This yoke joins two pistons in a 32 mm bore and carries their push out through a 5 mm slit to a steel coupler: 965 N either way. Take its middle on the bore's axis as datum, with y along the bore. The barrel's top is at z 21. The coupler is 20 mm long, centred on y 0, and can be pushed between z 25 and 30; a 17 mm saddle sits over the yoke's top. Piston stubs, 21.96 mm across and 13 mm long, enter from both ends, with 4 mm cross pins at y ±33.5. A seal belt 11.9 mm wide dips 13 mm and must pass under the link. Two belt separators have 4.3 mm pegs at z 26, with 2 mm pins at y ±17. Magnets, 3 x 10 mm, face both sides of the bore. The space is vented. Yearly need: 3,000.

The belt has to pass through the part that carries the force. So the yoke is a tube with a bridge on top: 30 mm outside, 22 mm inside, its top open at both ends where the belt enters and leaves.

At 3,000 a year this shape is worth a die, with slides for the tunnel. No air pressure acts here, so casting pores do not matter. The 22 mm bore, lugs and pin holes are machined, because they set the fit.

A neck 4 mm wide leaves 0.5 mm on each side of the slit. It is 40 mm long, and length gives it strength: 965 N acting 12 mm above its root bends it with 965 × 12 / (4 × 40² / 6) = 11 MPa.

Two lugs stand 20.12 mm apart, 0.12 mm more than the coupler, with 1 mm lead-ins. Their outer ends are drilled for the separators' pegs. Side pockets hold the magnets near the bore's wall.

The part in CadQuery (millimetres):

```python
"""Yoke. Here the bore's axis lies at z = 26, so every height is 26 more than in the brief."""

import math
import cadquery as cq

draft, core_draft, cast_stock = 1, 1.5, 0.5
bore_z = 26
yoke_d = 30
yoke_half = 40
socket_d = 22
neck_w, neck_half, belt_way_w = 4, 20, 13
flange_w, flange_z0, flange_z1, lug_top = 16, 48, 51, 56
peg_hole_d, peg_length, peg_z = 4.5, 6, 52
peg_pin_d = 2
peg_pin_y = 17
magnet_d, magnet_length, magnet_x, magnet_play = 3, 10, 13.8, 0.1  # rods that lie along the barrel
socket_lead_in = 0.5
pin_d = 4
pin_y = 33.5
coupler_length = 20
coupler_play = 0.12
drive_lead_in = 1


def yoke_body():
    """The outside of the yoke, parted on x = 0."""
    neck = cq.Workplane("XY", origin=(0, 0, bore_z)).box(
        neck_w, 2 * neck_half, flange_z1 - bore_z, centered=(True, True, False)
    )
    flange = (
        cq.Workplane("YZ")
        .center(0, (flange_z0 + lug_top) / 2)
        .rect(2 * neck_half, lug_top - flange_z0)
        .extrude(flange_w / 2, both=True, taper=draft)
    )
    body = (
        cq.Workplane("XZ", origin=(0, 0, bore_z))
        .circle(yoke_d / 2)
        .extrude(yoke_half, both=True)
        .union(neck)
        .edges("|Y")
        .edges(cq.selectors.BoxSelector((-neck_w, -1, bore_z + 5), (neck_w, 1, bore_z + yoke_d / 2)))
        .fillet(0.8)
        .union(flange)
    )
    r = magnet_d / 2 + magnet_play
    root = r - r * math.tan(math.radians(2 * core_draft))
    half_length = magnet_length / 2 + 2 * magnet_play
    for way in (-1, 1):
        seat = (
            cq.Workplane("XZ", origin=(way * magnet_x, 0, bore_z))
            .circle(r)
            .extrude(half_length, both=True)
        )
        mouth = (
            cq.Workplane("XZ", origin=(way * magnet_x, 0, bore_z))
            .polyline([(0, -root), (way * r, -r), (way * r, r), (0, root)])
            .close()
            .extrude(half_length, both=True)
        )
        body = body.cut(seat.union(mouth))
    return body


def belt_way(way):
    """The belt's way in from above, into one half of its tunnel."""
    end = yoke_half + cast_stock
    outer = belt_way_w / 2 + 0.4
    inner = outer - (end - neck_half) * math.tan(math.radians(draft))
    return (
        cq.Workplane("XY", origin=(0, 0, bore_z))
        .polyline([
            (-outer, way * end),
            (outer, way * end),
            (inner, way * neck_half),
            (-inner, way * neck_half),
        ])
        .close()
        .extrude(yoke_d / 2 + 3)
    )


gap = (coupler_length + coupler_play) / 2
coupler_gap = (
    cq.Workplane("YZ")
    .polyline([
        (-gap, flange_z1),
        (gap, flange_z1),
        (gap, lug_top - drive_lead_in),
        (gap + drive_lead_in, lug_top),
        (gap + drive_lead_in, lug_top + 1),
        (-gap - drive_lead_in, lug_top + 1),
        (-gap - drive_lead_in, lug_top),
        (-gap, lug_top - drive_lead_in),
    ])
    .close()
    .extrude(yoke_d, both=True)
)

r = socket_d / 2
socket = (
    cq.Workplane("XY", origin=(0, 0, bore_z))
    .polyline([
        (0, -yoke_half),
        (r + socket_lead_in, -yoke_half),
        (r, -yoke_half + socket_lead_in),
        (r, yoke_half - socket_lead_in),
        (r + socket_lead_in, yoke_half),
        (0, yoke_half),
    ])
    .close()
    .revolve(360, (0, 0, 0), (0, 1, 0))
)

yoke = yoke_body().cut(belt_way(-1)).cut(belt_way(1)).cut(coupler_gap).cut(socket)

peg_floor = neck_half - peg_length - 0.5
peg_tip = peg_hole_d / 2 / math.tan(math.radians(118 / 2))
for way in (-1, 1):
    peg_hole = (
        cq.Workplane("XY", origin=(0, 0, peg_z))
        .polyline([
            (0, way * (neck_half + 0.5)),
            (peg_hole_d / 2, way * (neck_half + 0.5)),
            (peg_hole_d / 2, way * peg_floor),
            (0, way * (peg_floor - peg_tip)),
        ])
        .close()
        .revolve(360, (0, 0, 0), (0, 1, 0))
    )
    yoke = yoke.cut(peg_hole)

peg_pins = (
    cq.Workplane("YZ")
    .pushPoints([(-peg_pin_y, peg_z), (peg_pin_y, peg_z)])
    .circle(peg_pin_d / 2)
    .extrude(flange_w, both=True)
)
pins = (
    cq.Workplane("YZ")
    .pushPoints([(-pin_y, bore_z), (pin_y, bore_z)])
    .circle(pin_d / 2)
    .extrude(yoke_d, both=True)
)

result = yoke.cut(peg_pins).cut(pins)
```
